If the air fails, a fitter must free a locked clamp with a light hammer. This part passes the blow through the nose plug to the locked link.

Distances are in mm inward from the plug's outer face:
- Plug 5.9 thick, with a 6 mm bore, an O-ring of 1 mm cord inside, and a recess 8.2 across and 1 deep outside
- The link's round eye, 5 wide, starts at 8.9 when locked
- Struck home, the part must have moved the eye back by 6.5
- The eye lies flush between fork cheeks 5.2 apart; the blow must reach only the eye
- On locking, the link drives the part outward again; it needs 0.5 of spare travel and must not fall out
- About 305 N to move the link, plus impact
- Spatter outside, grease inside
- Yearly need: 1,200

Length comes straight from the travel: 8.9 + 6.5 = 15.4 mm with the head flush in its recess. The head is 8 mm across and 1 mm thick, and stops the pin when struck home.

The shank is 5.96 mm, a sliding fit in the 6 mm bore that the O-ring seals. The last part is reduced to 5 mm, less than the 5.2 mm between the cheeks, so that it touches only the link.

An E-clip groove, 4 mm at its root, starts 12.9 mm from the outer face. The clip meets the plug's inner face after 12.9 − 5.9 = 7 mm of outward travel, which gives the 0.5 mm to spare.

The groove is the weakest section: 305 / 12.6 = 24 MPa, leaving plenty for hammer blows. I turn the pin from quenched and tempered 42CrMo4 and blacken it. Chamfers at the shoulder and both ends protect the O-ring and ease entry.

The part in OpenSCAD (millimetres):

```openscad
// Release pin.

$fn = 96;

SHAFT_Y = 39;
SHAFT_DROP = 20;
CRANK = 20;                 // between centres
LINK = 20;
OVER_CENTRE = 0.5;          // the link locks 1.4 degrees past dead centre
EYE_R = 7;

function crank_pin_at(angle) =
    [SHAFT_Y - CRANK * cos(angle), CRANK * sin(angle) - SHAFT_DROP];

function roller_at(angle) =
    let (p = crank_pin_at(angle))
    p[0] + sqrt(LINK * LINK - p[1] * p[1]);

CLOSED_Y = roller_at(0) - OVER_CENTRE;
CLIP_GROOVE_W = 0.75;
BREAK = 0.4;
PLUG_SEAT = 6.5;
RUN = 0.04;
PLUG_RIM = 3.9;
PLUG_T = 5.9;
RELEASE_HEAD_D = 8;
RELEASE_HEAD_L = 1;
PLUG_Y = PLUG_SEAT - PLUG_RIM;
RELEASE_D = 6;
RELEASE_TRAVEL = 7;
RELEASE_GROOVE_D = 4;
RELEASE_TIP_D = 5;
RELEASE_L = CLOSED_Y - EYE_R - PLUG_Y + RELEASE_TRAVEL - 0.5;   // the closed link drives it out to 0.5 from its stop

clip = PLUG_T + RELEASE_TRAVEL;

module pin() {
    shaft_r = (RELEASE_D - RUN) / 2;
    head_r = RELEASE_HEAD_D / 2;
    tip_r = RELEASE_TIP_D / 2;
    groove_r = RELEASE_GROOVE_D / 2;

    rotate_extrude()
        polygon([
            // head
            [0, 0],
            [head_r - BREAK, 0],
            [head_r, BREAK],
            [head_r, RELEASE_HEAD_L],
            // shaft, chamfered down to the tip
            [shaft_r, RELEASE_HEAD_L],
            [shaft_r, clip - (shaft_r - tip_r)],
            [tip_r, clip],
            // clip groove
            [groove_r, clip],
            [groove_r, clip + CLIP_GROOVE_W],
            // tip
            [tip_r, clip + CLIP_GROOVE_W],
            [tip_r, RELEASE_L - BREAK],
            [tip_r - BREAK, RELEASE_L],
            [0, RELEASE_L]
        ]);
}

pin();
```
